800 a year, four per machine: upright flat springs that carry a tray on a frame below and let it swing sideways in one direction only.

Both frames have upright edge faces in one plane.
- The lower frame is 8 mm thick and the upper 10 mm; their middles are 77 mm apart.
- Each face has two M3 threads at mid-thickness, 16 mm apart horizontally.
- The notch around the upper end is 34 mm wide.

The four springs together should give 70 to 85 N/mm across their flat side. They swing ±1 mm at about 18 Hz without end, and ±1.5 mm at the stops. They also carry about 7 kg, which is shaken up and down at up to 4.6 g. Dry, indoors.

The free length is what lies between the frames: 77 − 4 − 5 = 68 mm. A leaf 30 mm wide and 1 mm thick then gives 12 x 206,000 x 2.5/68³ = 19.7 N/mm, or about 79 N/mm for four; a little give at the clamps brings that to about 75 N/mm.

At the 1.5 mm stop the bending stress is 3 x 206,000 x 1 x 1.5/68² = 200 MPa, and about 134 MPa in the working stroke. That is low for spring steel, which has to last here.

Standing leaves can buckle. Each carries about 7 x 5.6 x 9.81/4 = 96 N, against a buckling load near 1100 N.

The leaf is 85 mm long, so it ends flush with the underside of the lower frame and 1 mm short of the top of the upper one. Both ends are backed from the frames' inner edges on, so the free length stays 68 mm. The 3.4 mm holes match the M3 threads. It is laser cut and then tumbled, because burrs start cracks, and phosphated against rust.

The model, in CadQuery:

```python
"""Y leaf."""

import cadquery as cq

CLEARANCE = {3: 3.4, 4: 4.5, 5: 5.5, 6: 6.6, 8: 9}
FRAME_T = 8
CROSS_Z = 100
RING_Z = 176
RING = (486, 244, 10)
LEAF_W = 30
LEAF_PITCH = 8
Y_LEAF_T = 1

t = Y_LEAF_T
span = RING_Z + RING[2] / 2 - CROSS_Z - FRAME_T / 2

leaf = (
    cq.Workplane("XY", origin=(0, span / 2, 0))
    .rect(LEAF_W, span + FRAME_T)
    .rarray(2 * LEAF_PITCH, span, 2, 2)
    .circle(CLEARANCE[3] / 2)
    .extrude(t)
)

result = leaf
```
